This part carries the rails, coils and wiring of a linear motor. In mm from the middle of its underside, x downstream, y rearward:
- Base: M4 threads at x ±24, ±72, ±120, y ±45; 4 mm dowels at (±100, -35), 5 high.
- Two rails, 9 wide, at y ±35, height 9, with M3 screws every 20. The front one is aligned against 3 mm pins.
- Twelve iron cores, 8 x 20, every 24 within 0.05, feet at height 2.5. Their flux returns underneath.
- Coil frame, 41 wide, at height 3.
- Two circuit boards, 9.6 wide, at y ±25.5, height 4.5: M1.6 screws every 24, M3 earth screw at (117, -25.5). Vias at their inner edges and lead joints at (138.5, -25.5) need room below.
- End plates: M3 screws at y ±33.5, height 4.5.
- Scale bar: M3 screws in front at x -108.5, 102.5, height 5.3.
- Dry room; 120 yearly.

Flux has to return under the cores, so the bed is mild steel, milled from flat bar. Both faces are ground, because the rails stand on one and the base meets the other. Nickel plating keeps rust off.

It measures 292 x 100 x 9 mm. The middle is cut in three steps:
- 60.8 mm wide and 4.5 deep for the boards. This stops 0.1 mm short of each rail.
- 47 mm wide and 5.3 deep, for 0.8 mm of room under the boards' inner edges.
- 41.1 mm wide and 6 deep for the coil frame, with 3 mm of steel left below.

Twelve seats, 8.1 mm wide and 0.5 deep, hold each core within 0.05 mm of its pitch. A deeper pocket at the right end clears the lead's solder joints.

One dowel enters a round hole and fixes the position. The other enters a slot, so it sets only the direction and cannot jam. Seven 3 mm holes beside the front rail take its alignment pins.

CAD program (CadQuery, mm):

```python
"""Bed. Steel: it carries the rails and closes the motor's flux."""

import cadquery as cq

SIDES = (-1, 1)
PITCH = {1.6: 0.35, 2: 0.4, 2.5: 0.45, 3: 0.5, 4: 0.7, 5: 0.8, 6: 1}  # ISO metric coarse
CLEARANCE = {1.6: 1.8, 2: 2.4, 3: 3.4, 4: 4.5, 5: 5.5, 6: 6.6}
COUNTERBORE = {3: 6, 4: 8, 5: 10, 6: 11}
SLIP = 0.02
LEAD_IN = 0.4


def row(count, pitch):
    """Evenly spaced places about zero."""
    return [(i - (count - 1) / 2) * pitch for i in range(count)]


BASE_T = 10
BED_L, BED_W, BED_T = 292, 100, 9
BED_SCREWS, BED_SINK = [(x, s * 45) for x in row(6, 48) for s in SIDES], 4.2
RAIL_W = 9
RAIL_Y = 35
DOWEL_D = 4
BED_DOWELS = [(s * 100, -RAIL_Y) for s in SIDES]
DOWEL_SLOT, DOWEL_SLOT_DEPTH = (1, DOWEL_D + 0.05), 5.5  # the second dowel only sets the bed's direction
RAIL_HOLES = row(14, 20)
RAIL_SCREWS = [(x, s * RAIL_Y) for s in SIDES for x in RAIL_HOLES]
DATUM_PIN_D = 3  # the front rail is set against pins in these holes
DATUM_PINS = [(x, -RAIL_Y - (RAIL_W + DATUM_PIN_D) / 2) for x in row(7, 45)]
STATOR_W = 41
STATOR_DEPTH = 6
WIRING_BAY, VIA_RELIEF, STATOR_CHANNEL = (2 * RAIL_Y - RAIL_W - 0.2, 4.5), (STATOR_W + 6, 5.3), (STATOR_W + 0.1, STATOR_DEPTH)  # width and depth
OUTLET_Y, OUTLET_L, OUTLET_R, OUTLET_DEPTH = (-WIRING_BAY[0] / 2, -19), 11, 2.5, 7.2  # room under the motor lead's joints
WINDOW_PITCH = 72
WINDOWS, WINDOW_COILS = row(4, WINDOW_PITCH), row(3, WINDOW_PITCH / 3)  # three coils to four poles, evenly spaced against cogging
COILS = [x + u for x in WINDOWS for u in WINDOW_COILS]
CORE_L = 8
CORE_W = 20
CORE_SEAT_L, CORE_SEAT_W, CORE_SEAT_R, CORE_SEAT_DEPTH = CORE_L + 0.1, CORE_W + 4, 2, 0.5  # sets the teeth's pitch
STRIP_Y = 25.5
STRIP_HOLES = row(12, 24)
EARTH_X = 117
BOARD_SCREWS = [(x, s * STRIP_Y) for s in SIDES for x in STRIP_HOLES]
END_SCREW_Y = 33.5
END_SCREW_Z = BED_T / 2
END_THREAD = 7
SCALE_X = -3
SCALE_SCREW_X = 105.5
SCALE_SCREW_Z = 15.3
SCALE_THREAD = 5


def tapped(face, places, size, depth):
    """Blind threads, with their cores drilled three pitches deeper."""
    return (
        face.pushPoints(places)
        .hole(size, depth)
        .pushPoints(places)
        .hole(round(size - PITCH[size], 2), depth + 3 * PITCH[size])
    )


bed = cq.Workplane("XY").box(BED_L, BED_W, BED_T, centered=(True, True, False))
for width, depth in (WIRING_BAY, VIA_RELIEF, STATOR_CHANNEL):
    bed = bed.faces(">Z").workplane(origin=(0, 0, BED_T)).rect(BED_L, width).cutBlind(-depth)

outlet = (
    cq.Workplane("XY", origin=(BED_L / 2, sum(OUTLET_Y) / 2, BED_T - OUTLET_DEPTH))
    .box(2 * OUTLET_L, OUTLET_Y[1] - OUTLET_Y[0], OUTLET_DEPTH, centered=(True, True, False))
    .edges("|Z")
    .fillet(OUTLET_R)
)
core_seats = (
    cq.Workplane("XY", origin=(0, 0, BED_T - STATOR_DEPTH - CORE_SEAT_DEPTH))
    .pushPoints([(x, 0) for x in COILS])
    .box(CORE_SEAT_L, CORE_SEAT_W, CORE_SEAT_DEPTH, centered=(True, True, False))
    .edges("|Z")
    .fillet(CORE_SEAT_R)
)
bed = bed.cut(outlet).cut(core_seats)

bed = (
    bed.faces(">Z")
    .workplane(origin=(0, 0, BED_T))
    .pushPoints(BED_SCREWS)
    .cboreHole(CLEARANCE[4], COUNTERBORE[4], BED_SINK)
    .pushPoints([*RAIL_SCREWS, (EARTH_X, -STRIP_Y)])
    .hole(3)  # tapped through
    .pushPoints(DATUM_PINS)
    .hole(DATUM_PIN_D)
    .pushPoints(BOARD_SCREWS)
    .hole(1.6)  # tapped through
)

bed = (
    bed.faces("<Z")
    .workplane(origin=(*BED_DOWELS[0], 0))
    .cskHole(DOWEL_D + SLIP, DOWEL_D + 2 * LEAD_IN, 90)
    .faces("<Z")
    .workplane(origin=(*BED_DOWELS[1], 0))
    .slot2D(sum(DOWEL_SLOT), DOWEL_SLOT[1])
    .cutBlind(-DOWEL_SLOT_DEPTH)
)

for end in ("<X", ">X"):
    face = bed.faces(end).workplane(origin=(0, 0, END_SCREW_Z))
    bed = tapped(face, [(s * END_SCREW_Y, 0) for s in SIDES], 3, END_THREAD)
front = bed.faces("<Y").workplane(origin=(SCALE_X, 0, SCALE_SCREW_Z - BASE_T))
bed = tapped(front, [(s * SCALE_SCREW_X, 0) for s in SIDES], 3, SCALE_THREAD)

result = bed
```
